This piece closes the rear of an actuator's gearbox and ties the screw's thrust bearing to the frame. 30,000 a year.

Datum: the gearbox's rear face, on the screw's axis; "inside" is toward the gears.
- Frame: a 10 mm tongue with a 10 mm pin, which crosses the axis 28 mm behind the face.
- Bearing: 40 mm outside, 12 wide, starting 8 mm inside. Its outer ring takes the thrust.
- Behind the bearing turn a 20 mm washer and a 16 mm hexagon nut; the screw ends 3.7 mm behind the face.
- Gearbox: face 50 mm square; bore 44.4 mm, narrowing to 44.0 at 24 mm inside. Four 4.2 mm tapping screws on a 38 mm square.
- A brake spring's 2 mm leg, 21.6 mm inside, points out to radius 21.7, square to the pin. It pulls sideways with up to 120 N.
- Load: 7500 N push, 3000 N pull.
- The joint must keep out splashes.

The thrust should pass from bearing to pin in one piece, so cup, plate and lugs are a single A380 die casting. The bearing's seat and the plate's face are then turned in one holding, to keep them square.

The outer ring rests on a 3 mm wide ledge: 7500 N over 349 mm² is 21 MPa. Each lug is 9.1 mm thick at the pin, which gives 7500 / (2 x 10 x 9.1) = 41 MPa. The slot is 10.2 mm wide at its root and opens with 0.9° of draft. Pockets in the lugs keep the casting's walls even.

A well under the bearing clears washer, nut and screw end, with 4 mm of metal left below it. The cup's 44.3 mm pilot centres it in the gearbox, and a groove there takes a 1.5 mm O-ring. A 2.2 mm notch in the rim holds the spring's leg. The plate is 6.5 mm thick, with sunk seats for the four screw heads.

The part in CadQuery (millimetres):

```python
"""Rear fork. z runs from the lugs' tip toward the gears; the gearbox's rear face, the brief's datum, is at z = 44."""

import math
import cadquery as cq

REAR_PIN_Z = 16
PIN_HOLE = 10.1  # for 10 mm clevis pins, ISO 2341
LEAD_IN = 0.5
BOX_HALF = 25
BOX_BOTTOM = 44
M4_CLEAR = 4.5
M4_HEAD_ROOM = 8.4
CHAMBER_PILOT = 5
PLATE_SCREW_PITCH = 38
PLATE_BOTTOM, PLATE_CORNER, PLATE_SPOT = 37.5, 2, 1.5
FORK_D, FORK_FLATS, FORK_SLOT, FORK_ROOT = 32, 29, 10.2, 35.5
FORK_COLLAR_D, FORK_FILLET = 34.5, 1.2
FORK_DRAFT, CORE_DRAFT = 0.9, 2.5
FORK_POCKET, FORK_POCKET_Y, FORK_POCKET_Z, FORK_POCKET_DEPTH = 3.8, 3.1, 6.5, 4
FORK_RECESS, FORK_RECESS_Z = (10.4, 6.5), 27.5
CUP_D, CUP_WAIST_D, CUP_TOP, CUP_WELL_D, CUP_FLOOR = 44.3, 43.7, 68, 34, 39.5
CUP_RING, CUP_GROOVE_W, CUP_GROOVE_Z = (42, 1.5), 2, 45.5  # O-ring
REAR_BEARING, REAR_BEARING_Z = (17, 40, 12), 52  # 7203 B, angular contact, for the push
BRAKE_Z = 65.6
BRAKE_SLOT = 2.2


def tan(degrees):
    return math.tan(math.radians(degrees))


PLATE_SCREWS = [(i * PLATE_SCREW_PITCH / 2, j * PLATE_SCREW_PITCH / 2) for j in (-1, 1) for i in (-1, 1)]


def turned(points):
    """A round piece from half of its section, as (radius, z) points."""
    return cq.Workplane("XZ").polyline(points).close().revolve(360, (0, 0, 0), (0, 1, 0))


def both_sides(points):
    """An outline from its right half."""
    return [*points, *[(-x, y) for x, y in points[::-1]]]


def fork_body(plate_top):
    """Lugs, collar and plate, as they leave the die."""
    lugs = turned([(0, 0), (FORK_D / 2 - FORK_ROOT * tan(FORK_DRAFT), 0), (FORK_D / 2, FORK_ROOT), (0, FORK_ROOT)])
    flats = (
        cq.Workplane("YZ")
        .moveTo(-REAR_PIN_Z, REAR_PIN_Z)
        .threePointArc((0, 0), (REAR_PIN_Z, REAR_PIN_Z))
        .lineTo(FORK_D, REAR_PIN_Z + FORK_ROOT)
        .lineTo(-FORK_D, REAR_PIN_Z + FORK_ROOT)
        .close()
        .extrude(FORK_FLATS / 2, both=True)
    )
    tip = FORK_SLOT / 2 + FORK_ROOT * tan(FORK_DRAFT)
    slot = (
        cq.Workplane("XZ")
        .polyline(both_sides([(tip, 0), (FORK_SLOT / 2, FORK_ROOT)]))
        .close()
        .extrude(FORK_D, both=True)
        .edges("|Y and >Z")
        .fillet(FORK_FILLET)
    )
    collar_r = FORK_COLLAR_D / 2
    collar = turned([(0, FORK_ROOT), (collar_r - (PLATE_BOTTOM - FORK_ROOT) * tan(10), FORK_ROOT), (collar_r, PLATE_BOTTOM), (0, PLATE_BOTTOM)])

    rise = plate_top - PLATE_BOTTOM
    lean = (BOX_BOTTOM - PLATE_BOTTOM) * tan(CORE_DRAFT)
    spread = rise * tan(CORE_DRAFT)
    low, high = 2 * (BOX_HALF - lean), 2 * (BOX_HALF - lean + spread)
    bottom = cq.Sketch().rect(low, low).vertices().fillet(PLATE_CORNER)
    top = cq.Sketch().rect(high, high).vertices().fillet(PLATE_CORNER + spread)
    plane = cq.Workplane("XY", origin=(0, 0, PLATE_BOTTOM))
    plate = plane.placeSketch(bottom, top.moved(cq.Location(cq.Vector(0, 0, rise)))).loft()
    holes = plane.pushPoints(PLATE_SCREWS).circle((M4_CLEAR + 0.6) / 2).extrude(rise, taper=CORE_DRAFT)
    spots = plane.pushPoints(PLATE_SCREWS).circle((M4_HEAD_ROOM + 0.4) / 2).extrude(PLATE_SPOT, taper=2 * CORE_DRAFT)

    return lugs.intersect(flats).cut(slot).union(collar).union(plate).cut(holes).cut(spots).cut(fork_pockets())


def fork_pockets():
    """Pockets that core the lugs out."""
    pockets = (
        cq.Sketch()
        .push([(-FORK_POCKET_Y, FORK_POCKET_Z), (FORK_POCKET_Y, FORK_POCKET_Z)])
        .rect(FORK_POCKET, FORK_POCKET)
        .reset()
        .vertices()
        .fillet(1)
    )
    recess = cq.Sketch().rect(*FORK_RECESS).vertices().fillet(2).moved(cq.Location(cq.Vector(0, FORK_RECESS_Z, 0)))
    return (
        cq.Workplane("YZ", origin=(-FORK_FLATS / 2, 0, 0))
        .placeSketch(pockets, recess)
        .extrude(FORK_POCKET_DEPTH, taper=2 * CORE_DRAFT)
        .mirror("YZ", union=True)
    )


def cup_well():
    """The well under the thrust bearing, as (radius, z)."""
    well, corner = CUP_WELL_D / 2, 1.5
    low = well - (REAR_BEARING_Z - CUP_FLOOR - corner) * tan(CORE_DRAFT)
    return [(well, REAR_BEARING_Z), (low, CUP_FLOOR + corner), (low - corner, CUP_FLOOR), (0, CUP_FLOOR)]


def brake_slot():
    """The notch in the cup's rim that holds the brake spring's leg."""
    floor = BRAKE_Z - BRAKE_SLOT / 2
    points = both_sides([(BRAKE_SLOT / 2, floor), (BRAKE_SLOT / 2 + (CUP_TOP - floor) * tan(CORE_DRAFT), CUP_TOP)])
    return cq.Workplane("XZ").polyline(points).close().extrude(-BOX_HALF)


pilot, waist, seat, groove = CUP_D / 2, CUP_WAIST_D / 2, REAR_BEARING[1] / 2, CUP_RING[0] / 2
pilot_top = BOX_BOTTOM + CHAMBER_PILOT - LEAD_IN
# cup for the thrust bearing, with the O-ring's groove
cup = turned([(0, BOX_BOTTOM), (pilot, BOX_BOTTOM), (pilot, CUP_GROOVE_Z), (groove, CUP_GROOVE_Z), (groove, CUP_GROOVE_Z + CUP_GROOVE_W), (pilot, CUP_GROOVE_Z + CUP_GROOVE_W),
              (pilot, pilot_top), (waist, pilot_top + 1), (waist, CUP_TOP - LEAD_IN), (waist - LEAD_IN, CUP_TOP), (0, CUP_TOP)])
bore = turned([(0, CUP_TOP), (seat + LEAD_IN, CUP_TOP), (seat, CUP_TOP - LEAD_IN), (seat, REAR_BEARING_Z), *cup_well()])
pin = cq.Workplane("YZ").center(0, REAR_PIN_Z).circle(PIN_HOLE / 2).extrude(FORK_D, both=True)

result = fork_body(BOX_BOTTOM).union(cup).cut(bore).cut(brake_slot()).cut(pin)
```
